A die-cast housing for fast electronics has a seam along each side that must not leak radio noise. One bead per side closes it; 200,000 housings make 400,000 beads a year.
- The upper half has a channel, 0.75 mm wide and 0.65 deep; the lower half is flat.
- Channel centreline, x from the tail and y from the middle, mm: (15.7, 8.1), (29.6, 8.1), (30.8, 6.9), (47, 6.9), (50.4, 3.5), (52, 3.5), with corners rounded to 0.5 on the inside of the channel. The other side is its mirror image.
- The seam may stay open by up to 0.02.
- It must conduct between the halves, and must not hold them apart.
- 0 to 70 °C.

Conductive silicone gives both the spring and the contact. The bead follows the channel's line with a plain section, 0.5 wide and 0.8 high.

Closing presses it from 0.8 to 0.65, or 19 percent. With the seam 0.02 open, 16 percent remains. Rubber doesn't shrink in volume, so it needs somewhere to go: its 0.40 mm² section lies in a channel of 0.49 mm², and the free 0.125 on each side takes the bulge before the shells are held apart.

The section is the same above and below its middle plane. Turned over, the bead therefore fits the mirrored channel, and one mould serves both sides. I press it in a mould that parts in that plane.

CAD program (CadQuery, mm):

```python
"""Seam gasket. The bead along one side of the seam; turned over, it fits the other."""

import cadquery as cq

WAIST_Y = 7.0
NECK_X = 29
NECK_Y = 5.8
ROOM_END = 47
SEAL_T = 1
SEAL_X = 52.5
GASKET_W = 0.5
GASKET_H = 0.8
CHANNEL_W = 0.75
GASKET_LINE = [(15.7, WAIST_Y + 1.1), (NECK_X + 0.6, WAIST_Y + 1.1), (NECK_X + 1.8, NECK_Y + 1.1), (ROOM_END, NECK_Y + 1.1), (ROOM_END + 3.4, 3.5),
               (SEAL_X - SEAL_T / 2, 3.5)]


def strip(corners, thickness, radius, height):
    """A strip that is bent along its middle line, with an inside radius, centred on z = 0."""
    points = [cq.Vector(x, y, 0) for x, y in corners]
    normals = [cq.Vector(a.y - b.y, b.x - a.x, 0).normalized() for a, b in zip(points, points[1:])]

    # Both sides of the strip, with sharp corners
    left = [points[0] + normals[0] * (thickness / 2)]
    right = [points[0] - normals[0] * (thickness / 2)]
    inside, outside = [], []
    for point, n1, n2 in zip(points[1:-1], normals, normals[1:]):
        mitre = (n1 + n2) * (thickness / 2 / (1 + n1.dot(n2)))
        left.append(point + mitre)
        right.append(point - mitre)
        turns_left = n1.cross(n2).z > 0
        inside.append(left[-1] if turns_left else right[-1])
        outside.append(right[-1] if turns_left else left[-1])
    left.append(points[-1] + normals[-1] * (thickness / 2))
    right.append(points[-1] - normals[-1] * (thickness / 2))

    def at(places):
        return lambda edge: any((edge.Center() - p).Length < 1e-3 for p in places)

    return (
        cq.Workplane("XY", origin=(0, 0, -height / 2))
        .polyline([(p.x, p.y) for p in left + right[::-1]])
        .close()
        .extrude(height)
        .edges("|Z").filter(at(inside)).fillet(radius)
        .edges("|Z").filter(at(outside)).fillet(radius + thickness)
    )


result = strip(GASKET_LINE, GASKET_W, 0.5 + (CHANNEL_W - GASKET_W) / 2, GASKET_H)
```
